A hand that reaches round the top or bottom end of a busbar-mounted switch must not touch the live bars behind it, and one part, used at both ends, has to prevent that. Measured from the unit's middle on the bars' front face, with y rearward and z toward the end concerned, the housing has a ledge 2 mm thick and 47 mm wide, its outer face at z 101.6, running from y -24 forward to y -37.3 and hollow beneath; the switch is 52 mm wide on a 53 mm pitch, and there are 35 mm free behind the bars' front face. While the switch is being hung, a bar comes as near the end as z 87.2, and air must pass through the part, but not a 2.5 mm probe.

The ledge is the only hold, so the part grips it like a fork. A tongue 1.7 mm thick lies over it and two prongs go beneath, with 2.15 mm between them for the 2 mm ledge. Two barbs, each 7 mm wide, drop in front of the ledge and keep the shield on. The prongs' tips are sloped to find their way under.

Behind the housing a plate of the same thickness reaches back to y 31, with a skirt at each side. The skirts end at z 87.7, so the widest bar still passes with 0.5 mm to spare.

Three slots of 21 × 2.4 mm let air through and stop a 2.5 mm probe. Two slits of the same width run in from the rear edge, with shallow grooves leading off them as break-off lines. It is injection moulded in PA6-GF30, drawn along z, with one slide to form the gap of the fork.

CAD program (build123d, mm):

```python
"""Shield. Reach-round shield: its fork takes the housing's ledge, and two barbs drop before it."""

from build123d import *

DRAFT = 0.5
WALL = 1.8
HALF_W = 26
LOW_W = 23.5
BACK = -24
LEDGE_Y = -37.3
LEDGE_Z = 101.6
BAR_PITCH = 60
BAR_TOP = 12.5
BAR_WIDTHS = (12, 15, 20, 25, 30)
BAR_TOPS = (BAR_TOP + BAR_PITCH, BAR_TOP, BAR_TOP - BAR_PITCH)
HOOK_DROP = 9.7
SHIELD_Z, SHIELD_T, SHIELD_Y, SKIRT_Y, SHIELD_FRONT = 98.5, 1.7, 31, 26, -39.5
SKIRT_Z = HOOK_DROP - BAR_TOPS[2] + BAR_WIDTHS[-1] + 0.5  # the skirts are short enough to let the widest bar in under the lowest hook
SHIELD_SLOT, SHIELD_SLOT_Y, SHIELD_SLOT_PITCH, SLIT_X, SLIT_Y = (21, 2.4), 7.2, 10, 15.5, 17.5
BEAD, PIP, PIP_D = ((-3.8, 0), (-2.6, 0.4), (-1.1, 0.4), (0, -0.7)), (10.2, -24.5), 1.2  # on the rear edge; a dimple in the tongue
FORK_X, FORK_Y, SHIELD_BARB = (13, 21.4), -35.3, 0.9
LIFT = LEDGE_Z + 0.1 + SHIELD_T


def box(u0, u1, v0, v1):
    return (u0, v0), (u1, v0), (u1, v1), (u0, v1)


def moved(outline, du, dv):
    return [(u + du, v + dv, *r) for u, v, *r in outline]


def both(*outlines):
    return [[(side * u, *rest) for u, *rest in outline] for outline in outlines for side in (1, -1)]


def whole(half):
    """The symmetric outline of which this is the right half."""
    return [(-u, *rest) for u, *rest in reversed(half) if u] + [point for point in half if point[0]]


def depth(y):
    return Plane.XZ.offset(-y)


def prism(plane, amount, *outlines, lean=0.0, mode=Mode.ADD):
    """Extrudes outlines (u, v, corner radius if any) from a plane. With lean, the draft, they narrow on their way; if it is negative they widen."""
    with BuildSketch(plane) as sketch:
        for outline in outlines:
            Polygon(*[point[:2] for point in outline], align=None)
            for u, v, radius in (point for point in outline if len(point) == 3):
                fillet(sketch.vertices().sort_by_distance((u, v, 0))[0], radius)
    solids = [Solid.extrude(face, plane.z_dir * amount) for face in sketch.sketch.faces()]
    if lean:
        solids = [s.draft(s.faces() - s.faces().filter_by(plane), plane, lean if amount > 0 else -lean) for s in solids]
    return add(solids, mode=mode)


def rib(y0, y1, *outlines, lean=DRAFT, mode=Mode.ADD):
    """Outlines (x, z), drafted from y0 to y1."""
    return prism(depth(y0), y0 - y1, *outlines, lean=lean, mode=mode)


def cut(y0, y1, *outlines, lean=DRAFT):
    rib(y0, y1, *outlines, lean=lean, mode=Mode.SUBTRACT)


def across(half, *outlines, lean=0.0, mode=Mode.ADD):
    """Outlines (y, z), from the middle to both sides."""
    for side in (1, -1):
        prism(Plane.YZ, side * half, *outlines, lean=lean, mode=mode)


step, under, tongue = BACK + 0.2, SHIELD_Z - SHIELD_T, LIFT - SHIELD_T
with BuildPart() as shield:
    across(HALF_W, ((step, under), (step, SHIELD_Z), *moved(BEAD, SHIELD_Y, SHIELD_Z), (SHIELD_Y, under)))
    prism(Plane.XY.offset(under), SKIRT_Z - under, *both(box(HALF_W - SHIELD_T, HALF_W, step, SKIRT_Y)), lean=DRAFT)
    prism(Plane.XY.offset(SHIELD_Z), LIFT - SHIELD_Z, box(-LOW_W, LOW_W, step, step + WALL), lean=DRAFT)
    prism(Plane.XY.offset(tongue), SHIELD_T, whole(((0, SHIELD_FRONT + 1.5), (3.3, SHIELD_FRONT + 1.5), (3.3, SHIELD_FRONT), (LOW_W - 0.1, SHIELD_FRONT), (LOW_W - 0.1, step + 1), (0, step + 1))))
    for x in (FORK_X[0], -FORK_X[1]):  # the tips are sloped, to find their way under the ledge
        prism(Plane.YZ.offset(x), FORK_X[1] - FORK_X[0],
              moved(((FORK_Y, -SHIELD_T), (step + 1, -SHIELD_T), (step + 1, 0), (FORK_Y + 3, 0), (FORK_Y, -0.9)), 0, LEDGE_Z - 2.05))
    for x in (4, -11):
        prism(Plane.YZ.offset(x), 7, ((SHIELD_FRONT, tongue), (LEDGE_Y - 0.1, tongue), (LEDGE_Y - 0.1, LEDGE_Z - SHIELD_BARB), (LEDGE_Y - 0.4, LEDGE_Z - SHIELD_BARB)))
    # Vents, slits and the break-off grooves that lead to them
    with BuildSketch(Plane.XY.offset(under)):
        with Locations((0, SHIELD_SLOT_Y)), GridLocations(0, SHIELD_SLOT_PITCH, 1, 3):
            SlotOverall(*SHIELD_SLOT)
        with Locations((SLIT_X, SHIELD_Y), (-SLIT_X, SHIELD_Y)):
            SlotOverall(2 * (SHIELD_Y - SLIT_Y), SHIELD_SLOT[1], rotation=90)
    extrude(amount=2 * SHIELD_T, mode=Mode.SUBTRACT)
    with Locations((*PIP, LIFT)):
        Cylinder(PIP_D / 2, 0.6, mode=Mode.SUBTRACT)
    cut(SLIT_Y + 1, -9, *both(((SLIT_X + 0.3, SHIELD_Z), (SLIT_X + 0.3, SHIELD_Z - 0.7), (SLIT_X + 4, SHIELD_Z))), lean=0)

result = shield.part
```
